Close the gear case of a wheel drive and support two shafts in the same part. We need 40 a year.

Zero is the case's flat outer face, outward positive; heights are from the axle.
- The case is round, 22.5 mm in radius about a point 4 mm below the axle and 20.5 mm about a point 19 mm above it. Its gear room is a 40 mm bore on the axle.
- M3 threads: 17 mm either side at 19 mm height, and one 23.25 mm below.
- Axle bearing 608 (22 x 7 mm) from -1.5 to 5.5 mm; a ring 10.5 mm across passes outward from it.
- Motor shaft, 26 mm above the axle, ends at 4.5 mm. Its bearing is a 686 (13 x 5 mm). The pinion behind it is 16.8 mm across.
- The motor is screwed up last, from outside, by two M3 screws 13.4 mm either side at 26.75 mm height.
- The wheel's web turns at 7.8 mm.

Loads: 460 N on the axle bearing, 190 N on the small one. Grease inside, dust outside.

Gear mesh depends on the distance between the two bearing seats, so both are milled in one set-up with the pilot, in 6061-T6.

The pilot is 39.96 mm across and 1.5 mm deep; it centres the cover in the gear room and so on the axle. A 3 mm plate follows the outline of the case and takes the three screws.

The bearings need more depth than the plate has. A raised boss runs round both and ends at 7 mm, 0.8 mm short of the turning web. It leaves 2.5 mm of wall round the axle bearing and 3.5 mm round the small one.

A 1.5 mm lip keeps the axle bearing in, with a 14 mm hole for the ring. The small seat is closed by a 1.5 mm skin, with a relief so that neither the shaft nor the inner ring rubs. A 19 mm pocket through the pilot clears the pinion.

Two further clearance holes let the motor's screws be tightened once the small bearing has lined up its shaft.

The model, in CadQuery:

```python
"""Gear cover. Shuts the greased gears in, and carries the outer bearings of axle and motor shaft. The small bearing lines the floating
motor up, and only then are the motor's two screws tightened through the cover.
The axle is the z axis, outward from the motor's front face, and y is up; the case's flat outer face is at z = 16.5."""

import math
import cadquery as cq

CLEARANCE = {3: 3.4, 4: 4.5}
WHEEL_BEARING = (8, 22, 7, 12.5)  # 608: bore, outside, width, inner ring
PINION_BEARING = (6, 13, 5, 8.2)  # 686
SLIP = 0.02  # taken off a journal or pilot
BEARING_PRESS = 0.01
BEARINGS = (WHEEL_BEARING, PINION_BEARING)
WHEEL_SEAT, PINION_SEAT = (size[1] - BEARING_PRESS for size in BEARINGS)
LEAD_IN = 0.4
MOTOR_OFFSET = 7
MOTOR_RING = 31
MOTOR_SHAFT_L = 21
MODULE = 0.8
PINION_TEETH = 19
GEAR_TEETH = 46
PINION_Y = MODULE * (PINION_TEETH + GEAR_TEETH) / 2
MOTOR_Y = PINION_Y - MOTOR_OFFSET
CASE_R, CASE_LOW_R, CASE_LOW = 20.5, 22.5, -4  # the gear case is round about the motor's middle and about CASE_LOW
CASE_TOP = 16.5
GEAR_ROOM_D = 40
PINION_ROOM_D = 19
MOTOR_HOLES = [(MOTOR_RING / 2 * math.cos(math.radians(a)), MOTOR_Y + MOTOR_RING / 2 * math.sin(math.radians(a))) for a in range(30, 360, 60)]
MOTOR_SCREWS = [(x, y) for x, y in MOTOR_HOLES if abs(x) > 1 and y > MOTOR_Y]  # through cover and case, 2.5 mm into the gearbox, which allows 3
COVER_SCREWS = [(17, MOTOR_Y), (-17, MOTOR_Y), (0, -(GEAR_ROOM_D / 2 + CASE_LOW_R - CASE_LOW) / 2)]
COVER_T, COVER_PILOT, COVER_LIP, COVER_HOLE = 3, 1.5, 1.5, 14
COVER_BOSS_R, COVER_DOME_R, COVER_RELIEF_D = 13.5, 10, 10.5
OUTER_BEARING_Z = CASE_TOP - COVER_PILOT
COVER_SEAT = OUTER_BEARING_Z + WHEEL_BEARING[2]


def disc_down(d, depth, y, z):
    """A cylinder on the centre line at height y, reaching down from z."""
    return cq.Workplane("XY", origin=(0, y, z)).circle(d / 2).extrude(-depth)


def rims(part, d, z):
    """The circular edges of diameter d at height z."""
    return part.edges("%CIRCLE").filter(lambda e: abs(2 * e.radius() - d) < 0.005 and abs(e.Center().z - z) < 0.005)


def case_outline():
    return belt_outline(CASE_LOW_R, CASE_R, MOTOR_Y - CASE_LOW, CASE_LOW)


def belt_outline(r0, r1, distance, y=0):
    """Two circles, at height y and above it, with their tangents."""
    lean = math.asin((r0 - r1) / distance)
    a, b = (r0 * math.cos(lean), r0 * math.sin(lean)), (r1 * math.cos(lean), distance + r1 * math.sin(lean))
    return (
        cq.Workplane("XY", origin=(0, y, CASE_TOP))
        .moveTo(-a[0], a[1])
        .threePointArc((0, -r0), a)
        .lineTo(*b)
        .threePointArc((0, distance + r1), (-b[0], b[1]))
        .close()
    )


pilot = GEAR_ROOM_D - 2 * SLIP
cover = (
    case_outline().extrude(COVER_T)
    .union(belt_outline(COVER_BOSS_R, COVER_DOME_R, PINION_Y).extrude(COVER_SEAT + COVER_LIP - CASE_TOP))
    .union(disc_down(pilot, COVER_PILOT, 0, CASE_TOP))
    .cut(disc_down(WHEEL_SEAT, WHEEL_BEARING[2], 0, COVER_SEAT))
    .cut(disc_down(COVER_RELIEF_D, WHEEL_BEARING[2], PINION_Y, COVER_SEAT))
    .cut(disc_down(PINION_SEAT, PINION_BEARING[2], PINION_Y, MOTOR_SHAFT_L))
    .cut(disc_down(PINION_ROOM_D, COVER_PILOT, PINION_Y, CASE_TOP))
)
outside = cq.Workplane("XY", origin=(0, 0, COVER_SEAT + COVER_LIP))
cover = cover.copyWorkplane(outside).pushPoints([(0, 0)]).hole(COVER_HOLE)
cover = rims(cover, WHEEL_SEAT, OUTER_BEARING_Z).add(rims(cover, PINION_SEAT, CASE_TOP)).chamfer(LEAD_IN)
cover = cover.copyWorkplane(outside).pushPoints(COVER_SCREWS + MOTOR_SCREWS).hole(CLEARANCE[3])

result = cover
```
